Where a steel pivot shaft of 20 mm diameter passes the polypropylene deck of a wafer cleaner, this part carries a bought lip seal, 20 x 28 x 4, and keeps it centred on the shaft while the warm deck grows sideways by about 1 mm. It lies in a counterbore of 34.5 diameter, on a ledge with a 23 hole; a nut's face stands 5.4 above the ledge and presses an O-ring of 26 x 1.5 on the part, which must still slide. Of the two shafts in each machine, one turns by 55 degrees and the other also moves 25 along its axis; water, dilute ammonia and peroxide come from above at up to 60 °C, and 80 parts are needed a year.

The seal has to follow the shaft, not the deck, so its holder floats. PTFE slides easily on the ledge and under the O-ring, and stands the chemicals.

The outside is 31.5 mm, which leaves 1.5 all round in the counterbore for a growth of 1. Even pushed over by 1.5, the face still reaches a radius of 14.25, beyond the O-ring's centre line at 13.75. A height of 5.3 leaves 0.1 under the nut, so that the holder isn't clamped. A usual turning tolerance of ±0.1 could use up that whole gap: turn the height to 5.3 +0/-0.05, and try in each deck that the holder still slides with the nut screwed home.

The 20.2 bore guides it on the shaft. The seal's seat, 28 wide and 4 deep, opens downward: the ledge's 23 hole is too small to let the seal out, and 1.3 of PTFE covers it above. Seat and bore are turned in one chucking, so that the lip runs centred.

The part in CadQuery (millimetres):

```python
"""Seal holder. Rides on the shaft with its lip seal, and slides under the nut as the deck grows."""

import cadquery as cq

PIVOT_D = 20
LIP_SEAL = (20, 28, 4)
SEAL_HOLDER = (PIVOT_D + 0.2, 31.5, 5.3)

inside, outside, high = SEAL_HOLDER
holder = (
    cq.Workplane("XY")
    .circle(outside / 2)
    .circle(inside / 2)
    .extrude(high)
    .cut(cq.Workplane("XY").circle(LIP_SEAL[1] / 2).extrude(LIP_SEAL[2]))
)

result = holder
```
